Once the gears lie in their case, this half closes it and keeps them in line. Measure from the output axis at the seam: x toward the motor, y away from the battery box, z outward. The output shaft tapers from 5.55 mm at z = 1.65 to 5.41 at z = 9.35. A gear turning on it ends at z = 1.5. At x = 11.25 a 2 mm steel pin ends at z = 7.8, and a crown gear on it is pushed outward with its thrust ring at z = 4.6. The other half brings 1.4 mm pegs, 2 mm long, at x = −8.5, y = ±8.5, pilot holes for 2 mm screws at x = 22.7, y = ±5.3, and a nose lug 5 mm wide that stands 1.25 mm past the seam. The motor, 20 mm across and 15 over its flats, starts at x = 25.8; its 6.2 mm bush reaches on to x = 24.2, and its strap needs a hold at x = 30.6. A leg lies at z = 21.9; its 2.18 mm hole at x = 19.95, y = −1.40 puts 14 N sideways on the lid. We need 50,000 a year.

The gears stop well short of the outer wall here, so the lid has to reach in to them. I mould it in ABS with two long bosses drawn in the direction of opening.

The output boss starts at z = 1.65, which leaves the loose gear 0.15 mm of play on this side. It gives the shaft a bearing 7.7 mm long, and its bore tapers with the shaft at 0.15 mm clearance. The pin boss starts at z = 4.65, only 0.05 mm from the crown gear, because more play would make the crown's mesh shallower. Its hole runs to z = 8.3, so the pin's length can vary by 0.5 mm without holding the case open.

The pegs enter 1.5 mm sockets, 2.8 mm deep. The screw heads sink to seats at z = 7.4. A notch in the nose wall clears the lug, and a neck with a hook takes the motor and its strap.

A cored 5 mm stud with a 2.16 mm peg enters the leg. At 14 N and a 2 mm lever the peg sees 28 MPa.

CAD program (build123d, mm):

```python
"""Case lid. The half that closes the gearbox: long bosses that keep the gears in line, peg sockets and screw seats.
GEAR_PIN_END, CROWN_BACK, SECOND_BACK and shaft_d count z the other way, toward the other half."""

import math
from build123d import *

DRAFT, FINE_DRAFT = 1, 0.5
PIN_D = 2
RUN_D = 2.18
LEAD_IN, FINE_LEAD_IN, END_PLAY, FIT, PLAY = 0.3, 0.15, 0.2, 0.1, 0.2
LEG_WIDE = 7
LEG_SLOPE = 45
PIVOT_PITCH = 20
SLEEVE_LONG = 3.5
BODY_SLOPE = 49
CASE_HIGH, CASE_WIDE, CASE_WALL = 22.4, 18.7, 1.35
NOSE_R, CASE_EDGE_R = 4, 0.8
MOTOR_AT, NECK_END, NECK_WALL = 25.8, 37, 1.2
LUG_WIDE = 5
LUG_THICK = 2.5
CORNER_DIMPLE_D, CORNER_DIMPLE_DEEP = 1.8, 0.6
MOUNT_AT, MOUNT_APART, MOUNT_D = 20.3, 17.5, 3  # TT gear motor mounting holes
SCREW_AT, SCREW_APART, SCREW_SEAT = 22.7, 10.6, 7.4
SCREW_D = 2
SCREW_HEAD_D = 3.8
PEG_AT, PEG_D, PEG_LONG, PEG_BOSS_D = 8.5, 1.4, 2, 3.8
CORE_HOLE_AT, CORE_HOLE_APART, CORE_HOLE_D = 23.9, 17.8, 1.6
BEARING_BOSS_D = 7.9
PIN_BOSS_D = 4
HOOK_AT, HOOK_WIDE, HOOK_THICK, HOOK_LIP = 30.6, 4, 1.2, 1.2
STRAP_THICK = 0.9
SHAFT_D = 5.4
SHAFT_LONG = 36.4
FLAT_LONG = 8
STUD_D, STUD_FOOT, STUD_CORE_D, STUD_FLOOR, STUD_PEG_LONG, STUD_PLAY = 5, 0.7, 2.4, 1.5, 4, 0.02  # on each case half, into the first pivot hole of an inner rear leg
GEAR_CENTRES, GEAR_PIN_LONG, GEAR_PIN_END, GEAR_PIN_PLAY = 11.25, 18, 10.2, 0.5
SHAFT_PLAY = 0.15
FACE_PLAY = 0.15
SEAT_PLAY = 0.05  # of the motor's bush in the case, and of the crown on the boss that takes its thrust
CROWN_BACK = -4.3
SECOND_BACK = -1.2
THRUST_RING = 0.3
MOTOR_D = 20
MOTOR_FLATS = 15
BUSH_D = 6.2


def sin(degrees):
    return math.sin(math.radians(degrees))


def cos(degrees):
    return math.cos(math.radians(degrees))


def tan(degrees):
    return math.tan(math.radians(degrees))


INNER_X = SHAFT_LONG / 2 + SLEEVE_LONG + END_PLAY + LEG_WIDE / 2
STUD_END = INNER_X - LEG_WIDE / 2
STUD_X, STUD_Y = PIVOT_PITCH * cos(BODY_SLOPE - LEG_SLOPE), PIVOT_PITCH * sin(BODY_SLOPE - LEG_SLOPE)
CASE_INSIDE = CASE_WIDE / 2 - CASE_WALL
NECK_FLAT = (MOTOR_FLATS + PLAY) / 2 + NECK_WALL
HOOK_UNDER = NECK_FLAT + STRAP_THICK + FIT
GEAR_PIN_FROM = GEAR_PIN_END - GEAR_PIN_LONG


def block(x0, x1, y0, y1, z0, z1, draft=0):
    """A block with these sizes at z0, which narrows by the draft on its way to z1."""
    with BuildPart() as part:
        with BuildSketch(Plane.XY.offset(z0)):
            with Locations(((x0 + x1) / 2, (y0 + y1) / 2)):
                Rectangle(x1 - x0, y1 - y0)
        extrude(amount=z1 - z0, taper=draft)
    return part.part


def post(x, y, d, z0, z1, draft=0):
    """A round boss or core pin, d across at z0, which narrows by the draft on its way to z1."""
    place = Plane((x, y, z0), z_dir=(0, 0, z1 - z0))
    high = abs(z1 - z0)
    if draft:
        return Solid.make_cone(d / 2, d / 2 - high * tan(draft), high, place)
    return Solid.make_cylinder(d / 2, high, place)


def mouth(x, y, d, z, way, size=LEAD_IN):
    """The lead-in of a hole that starts at z and runs the given way."""
    return post(x, y, d + 2 * size, z, z + way * (size + 0.05), 45)


def flat_sided(d, flats, plane=Plane.XY):
    """A circle with two flats: the section of the motor and of the neck round it."""
    with BuildSketch(plane) as sketch:
        Circle(d / 2)
        Rectangle(d + 1, flats, mode=Mode.INTERSECT)
    return sketch.sketch


def both_sides(x, apart):
    return [(x, apart / 2), (x, -apart / 2)]


def case_outline(inset):
    nose = -CASE_HIGH / 2 + inset
    with BuildSketch() as outline:
        with Locations((nose, 0)):
            Rectangle(MOTOR_AT - inset - nose, CASE_HIGH - 2 * inset, align=(Align.MIN, Align.CENTER))
        fillet(outline.vertices().group_by(Axis.X)[0], NOSE_R - inset)
    return outline.sketch


def neck_round(d, flats, x0, x1):
    """The half of the motor's section above the parting, from x0 to x1, with drafted ends."""
    with BuildPart() as neck:
        extrude(flat_sided(d, flats, Plane.YZ), amount=2 * NECK_END)
        add(block(x0, x1, -d, d, 0, d, FINE_DRAFT), mode=Mode.INTERSECT)
    return neck.part


def hook_window():
    """The steel that reaches through the neck to form the underside of the strap's hook."""
    return [block(HOOK_AT - HOOK_LIP - 0.8, HOOK_AT, -HOOK_WIDE / 2 - 0.6, HOOK_WIDE / 2 + 0.6, MOTOR_FLATS / 2, NECK_FLAT),
            block(HOOK_AT - HOOK_LIP, HOOK_AT, -HOOK_WIDE / 2, HOOK_WIDE / 2, NECK_FLAT, HOOK_UNDER)]


def shaft_d(z, way):
    """The output shaft has its full size where the flats begin, and tapers the given way by the mould's draft."""
    return SHAFT_D + 2 * (SHAFT_LONG / 2 - FLAT_LONG - way * z) * tan(FINE_DRAFT)


def stud_core(side):
    return post(STUD_X, side * STUD_Y, STUD_CORE_D, CASE_INSIDE, STUD_END - STUD_FLOOR, DRAFT)


def stud(side):
    """Its peg in the inner leg takes the drive's reaction and the body's weight; its shoulder takes the pull of the rubber band that draws the leg onto it."""
    with BuildPart() as part:
        add(post(STUD_X, side * STUD_Y, STUD_D, CASE_WIDE / 2, STUD_END, DRAFT))
        add(post(STUD_X, side * STUD_Y, STUD_D + 2 * STUD_FOOT, CASE_WIDE / 2, CASE_WIDE / 2 + 2 * STUD_FOOT, 30))
        add(post(STUD_X, side * STUD_Y, RUN_D - STUD_PLAY, STUD_END, STUD_END + STUD_PEG_LONG, FINE_DRAFT))
        chamfer(part.edges().sort_by(Axis.Z)[-1], LEAD_IN)
    return part.part


def case_half(side, head_seats=False):
    """What both halves share; z = 0 is the seam, and the battery box lies on the given side of y."""
    top = CASE_WIDE / 2
    corner_x, corner_y = MOUNT_AT - MOUNT_D / 2 - 1, SCREW_APART / 2 - SCREW_D
    with BuildPart() as case:
        extrude(case_outline(0), amount=top, taper=FINE_DRAFT)
        fillet(case.edges().group_by(Axis.Z)[-1], CASE_EDGE_R)
        add(neck_round(CASE_HIGH - FIT, 2 * NECK_FLAT, MOTOR_AT - 1, NECK_END))
        extrude(case_outline(CASE_WALL), amount=CASE_INSIDE, taper=FINE_DRAFT, mode=Mode.SUBTRACT)
        wall = CASE_HIGH / 2 - CASE_WALL / 2
        for way in (1, -1):
            add(block(corner_x + 2.2, MOTOR_AT - 0.5, *sorted((way * corner_y, way * wall)), CASE_INSIDE, 0, FINE_DRAFT))
            add(block(corner_x, MOTOR_AT - 0.5, *sorted((way * (MOUNT_APART - MOUNT_D - 2.2) / 2, way * wall)), CASE_INSIDE, 0, FINE_DRAFT))
        add(stud(side))
        add([post(x, y, SCREW_HEAD_D + 2, SCREW_SEAT - 1, CASE_INSIDE, -DRAFT) for x, y in both_sides(SCREW_AT, SCREW_APART) if head_seats])
        add([post(x, y, PEG_BOSS_D, CASE_INSIDE, 0, FINE_DRAFT) for x, y in both_sides(-PEG_AT, 2 * PEG_AT)])
        add(neck_round(MOTOR_D + PLAY, MOTOR_FLATS + PLAY, MOTOR_AT, NECK_END + 1), mode=Mode.SUBTRACT)
        with BuildSketch(Plane.YZ.offset(MOTOR_AT - 2 * CASE_WALL)):
            Circle((BUSH_D + SEAT_PLAY) / 2)
        extrude(amount=3 * CASE_WALL, mode=Mode.SUBTRACT)
        add([post(x, y, MOUNT_D, 0, top, -FINE_DRAFT) for x, y in both_sides(MOUNT_AT, MOUNT_APART)], mode=Mode.SUBTRACT)
        add([post(x, y, CORE_HOLE_D, 0, CASE_INSIDE - 1, DRAFT) for x, y in both_sides(CORE_HOLE_AT, CORE_HOLE_APART)], mode=Mode.SUBTRACT)
        add(block(HOOK_AT, HOOK_AT + HOOK_THICK, -HOOK_WIDE / 2, HOOK_WIDE / 2, NECK_FLAT, HOOK_UNDER))
        add(block(HOOK_AT - HOOK_LIP, HOOK_AT + HOOK_THICK, -HOOK_WIDE / 2, HOOK_WIDE / 2, HOOK_UNDER, HOOK_UNDER + 1))
        add([hook_window()[0], stud_core(side)], mode=Mode.SUBTRACT)
    return case.part


def lug_notch():
    """In the lid's nose wall: the other half's lug lies in it."""
    nose, y = -CASE_HIGH / 2, (LUG_WIDE + PLAY) / 2
    return block(nose - 1, nose + CASE_WALL + 0.5, -y, y, 0, LUG_THICK / 2 + FIT, DRAFT)


top, boss_end, pin_boss_end = CASE_WIDE / 2, -SECOND_BACK + THRUST_RING + FACE_PLAY, -CROWN_BACK + THRUST_RING + SEAT_PLAY
bore = shaft_d(-boss_end, -1) + SHAFT_PLAY
with BuildPart() as lid:
    add(case_half(-1, head_seats=True))
    add(lug_notch(), mode=Mode.SUBTRACT)
    add(post(0, 0, BEARING_BOSS_D, boss_end, CASE_INSIDE, -FINE_DRAFT))
    add(post(GEAR_CENTRES, 0, PIN_BOSS_D, pin_boss_end, CASE_INSIDE, -DRAFT))
    add([post(0, 0, bore, boss_end, top, FINE_DRAFT), mouth(0, 0, bore, boss_end, 1, 0.1)], mode=Mode.SUBTRACT)
    add([post(GEAR_CENTRES, 0, PIN_D + 0.03, pin_boss_end, GEAR_PIN_PLAY - GEAR_PIN_FROM), mouth(GEAR_CENTRES, 0, PIN_D, pin_boss_end, 1)], mode=Mode.SUBTRACT)
    for x, y in both_sides(-PEG_AT, 2 * PEG_AT):
        add([post(x, y, PEG_D + FIT, 0, PEG_LONG + 0.8), mouth(x, y, PEG_D + FIT, 0, 1, FINE_LEAD_IN)], mode=Mode.SUBTRACT)
    add(post(-PEG_AT, -PEG_AT, CORNER_DIMPLE_D, top, top - CORNER_DIMPLE_DEEP, 10), mode=Mode.SUBTRACT)
    for x, y in both_sides(SCREW_AT, SCREW_APART):
        add([post(x, y, SCREW_D + 0.2, 0, SCREW_SEAT, -FINE_DRAFT), post(x, y, SCREW_HEAD_D + 0.15, SCREW_SEAT, top + 2 * STUD_FOOT)], mode=Mode.SUBTRACT)

result = lid.part
```
